- Swings a robot's cargo door. One sits above the compartment and one below, both fixed for good to the same upright shaft. 4,000 a year.
- Datum: shaft axis, with the door shut; x left, y rearward.
- Shaft: 12 mm steel.
- Door pin at (-188,-13), in a plain bush of 10 mm outside diameter.
- The shaft turns 120 degrees, which carries the pin forward and round to the left.
- Door frame's edge: 3 mm left of the shaft, with the body's side wall beyond it. The link must pass out through the doorway, to the right of that edge.
- Lock: an 8 mm bolt drops through the upper link at (-75,77).
- Load: the 1.9 kg door hangs on the upper link, and a hand may lean on it with 50 N.
- Indoors.

A straight arm from shaft to pin would run through the side wall once the door is open. So this link first goes back into the body, to a knee at (-28,54) and an elbow at (-75,77), and only then out to the pin. With the shaft turned 120 degrees, those two points lie to the right of the frame's edge and the last leg reaches round it.

It's laser-cut from 6 mm S355, 18 mm wide. The hub is 24 mm across with a 12.2 mm bore, and is welded to the shaft. The bush seat is reamed after welding, so both links line up; plating comes last.

The elbow widens to 30 mm round a 9.5 mm eye for the lock bolt. Both links have the eye, so one blank serves top and bottom.

Weight and hand make 69 N, 173 mm beside the first leg's line: 12 N m of twist. With 5 N m of bending at the hub, that's about 130 MPa, against the steel's 355.

The model, in CadQuery:

```python
"""Driven link. A gooseneck: it reaches round the jamb when the door is open."""

import math

import cadquery as cq

SHAFT_AT = (163, -95)
KNEE_AT = (135, -41)
ELBOW_AT = (88, -18)
DRIVEN_PIN = (-25, -108)
DRIVEN_T = 6
LINK_W = 18
SHAFT_D = 12
PIVOT_D = 8
BOLT_EYE = 9.5


def from_pivot(point, pivot):
    return (point[0] - pivot[0], point[1] - pivot[1])


knee, elbow, tip = [from_pivot(point, SHAFT_AT) for point in (KNEE_AT, ELBOW_AT, DRIVEN_PIN)]

link = cq.Workplane("XY").circle(SHAFT_D).extrude(DRIVEN_T)
for a, b in (((0, 0), knee), (knee, elbow), (elbow, tip)):
    dx, dy = b[0] - a[0], b[1] - a[1]
    link = link.union(
        cq.Workplane("XY")
        .center((a[0] + b[0]) / 2, (a[1] + b[1]) / 2)
        .slot2D(math.hypot(dx, dy) + LINK_W, LINK_W, math.degrees(math.atan2(dy, dx)))
        .extrude(DRIVEN_T)
    )
link = link.union(cq.Workplane("XY").pushPoints([elbow]).circle(30 / 2).extrude(DRIVEN_T))

link = (
    link.faces(">Z").workplane(origin=(0, 0, 0)).hole(SHAFT_D + 0.2)
    .faces(">Z").workplane(origin=(0, 0, 0)).pushPoints([elbow]).hole(BOLT_EYE)
    .faces(">Z").workplane(origin=(0, 0, 0)).pushPoints([tip]).hole(PIVOT_D + 2)
)

result = link
```
